Design the pin that guides the slotted tail of a plier jaw. It crosses a sheet-metal fork: from the first cheek's outer face, that cheek fills 0 to 1.2 mm with a 3.6 mm hole, the gap runs to 7.4 mm, and the second cheek ends at 8.6 mm with a 2.5 mm hole. The jaw is 6 mm thick and hardened; its 3.6 mm slot slides 6.2 mm along the pin at each stroke and presses on it with up to 740 N. The pin must never come out, and fitting it must not squeeze the fork together. The tool is used at a bench with dust, damp hands and a little oil, and 40,000 pins are needed a year.

A 3.5 mm shank fits the slot with 0.1 mm of play. Against the slot's flat side, 740 N over 6 mm gives a line pressure of 0.591 × √(123 × 206,000 / 3.5), about 1,600 MPa. Soft steel would wear and flatten, so the pin is cold headed from C10C and case hardened.

Its tail has to be formed into a second head at assembly, so it is masked and stays soft. The tail is 2.5 mm in diameter and fills the smaller hole. Half the load on its 4.9 mm² is 75 MPa in shear.

The step from shank to tail sits 7.4 mm from the first head, right at the second cheek's inner face. Its 0.5 mm ledge takes the riveting force, so only that cheek is clamped and the gap stays open. Both heads are 4.7 mm across and 1 mm high, with rounded edges for the hand. The finish is nickel.

CAD program (FreeCAD, mm):

```python
"""Guide pin. As set, over a spacer in the fork: the tail fills its hole, and the lower head clamps that cheek against the shoulder.

Z = 0 is the middle of the fork. The first cheek's outer face is at Z = 4.3, and the second cheek lies below.
"""

import math

import FreeCAD as App
import Part
from FreeCAD import Vector

SHEET = 1.2
FORK = 6.2                           # width between the cheeks
CHEEK = FORK / 2 + SHEET             # outer face of a cheek
PIN_D, PIN_TAIL_D = 3.5, 2.5         # case-hardened shank, soft tail
PIN_HEAD_D, PIN_HEAD_H, PIN_DOME = 4.7, 1, 0.4
HEAD_EDGE = 0.3


def domed_head(d, height, dome):
    """A round head that stands on the outside of a cheek."""
    top = CHEEK + height
    radius = ((d / 2) ** 2 + dome**2) / (2 * dome)
    arc_mid = Vector(d / 4, 0, top - radius + math.sqrt(radius**2 - (d / 4) ** 2))
    centre = Vector(0, 0, CHEEK)
    corner = Vector(d / 2, 0, CHEEK)
    shoulder = Vector(d / 2, 0, top - dome)
    crown = Vector(0, 0, top)
    profile = Part.Wire([
        Part.LineSegment(centre, corner).toShape(),
        Part.LineSegment(corner, shoulder).toShape(),
        Part.Arc(shoulder, arc_mid, crown).toShape(),
        Part.LineSegment(crown, centre).toShape(),
    ])
    solid = Part.Face(profile).revolve(Vector(0, 0, 0), Vector(0, 0, 1), 360)
    rim = [e for e in solid.Edges if all(abs(v.Z - shoulder.z) < 1e-5 for v in e.Vertexes)]
    return solid.makeFillet(HEAD_EDGE, rim)


head = domed_head(PIN_HEAD_D, PIN_HEAD_H, PIN_DOME)

shank = Part.makeCylinder(PIN_D / 2, SHEET + FORK, Vector(0, 0, -FORK / 2))
tail = Part.makeCylinder(PIN_TAIL_D / 2, 2 * CHEEK, Vector(0, 0, -CHEEK))
lower_head = head.mirror(Vector(0, 0, 0), Vector(0, 0, 1))

pin = shank.fuse(tail).fuse(head).fuse(lower_head).removeSplitter()

result = pin
Part.show(result)
```
